A fender's tread must be held up above a shelf along the vehicle's side. This part is the upright between them. Datum: the shelf's top, at the fender's rear end; distances run forward.

- Tread: aluminium, its underside 82 mm up at 10 mm from the datum and rising forward at 3°. The wall supports its inner edge over the rear 400 mm.
- Foot: an aluminium plate, 250 mm long, screwed to the shelf from 143 to 393 mm. Two gussets join it to the wall.
- Behind the foot, another bracket's base occupies the shelf up to 138 mm from the datum. It lies 8 mm inboard of the wall.
- A box-section spine is welded along the wall's outer face, under the tread.
- A 30 kg toolbox can stand on the tread, 250 mm outboard.
- Welded; mud and rain; 80 a year.

The foot is shorter than the length of tread to be supported, so the wall is long at the top and short at the bottom. It is laser cut from 4.76 mm 5052-H32, to weld to the aluminium tread, spine and foot.

The top edge is 393 mm long and slopes at 3°, which brings the wall from 82 mm high at the rear to 103 mm in front. The bottom edge is 270 mm long: the foot's 250 mm and 10 mm beyond each end, for the weld. Behind it the lower edge sweeps up to a 20 mm deep tail, so the wall supports the tread's rear and leaves the other bracket's base almost wholly open from the side.

The toolbox puts 300 N × 0.25 m = 75 Nm across the wall. The gussets carry that to the foot, so the sheet itself can stay flat, without a flange. The free lower corners are rounded.

The part in CadQuery (millimetres):

```python
"""Fender wall. x points to the rear and y up; the brief's datum is at x = 51.5, y = 686.35."""

import math
import cadquery as cq

T5 = 4.76
T6 = 6.35
T8 = 7.94
SHELF_Z = 680
SHELF_TOP = SHELF_Z + T6
FENDER_AT = (51.5, 772)
FENDER_SLOPE = 3
FENDER_FOOT_X = (-216.5, 336)
FENDER_FOOT = (250, 78)


def top(x):
    slope = math.radians(FENDER_SLOPE)
    return FENDER_AT[1] + (FENDER_AT[0] - x) * math.tan(slope) - T8 / 2 / math.cos(slope)


def upright(x, y):
    return cq.selectors.NearestToPointSelector((x, y, T5 / 2))


x0, x1 = (FENDER_FOOT_X[0] + e * (FENDER_FOOT[0] / 2 + 10) for e in (-1, 1))
x2 = FENDER_AT[0] - 10

wall = (
    cq.Workplane("XY")
    .polyline([(x0, SHELF_TOP), (x1, SHELF_TOP), (x2, top(x2) - 20), (x2, top(x2)), (x0, top(x0))])
    .close()
    .extrude(T5)
    .edges(upright(x0, SHELF_TOP))
    .fillet(5)
    .edges(upright(x1, SHELF_TOP))
    .fillet(10)
    .edges(upright(x2, top(x2) - 20))
    .fillet(5)
)

result = wall
```
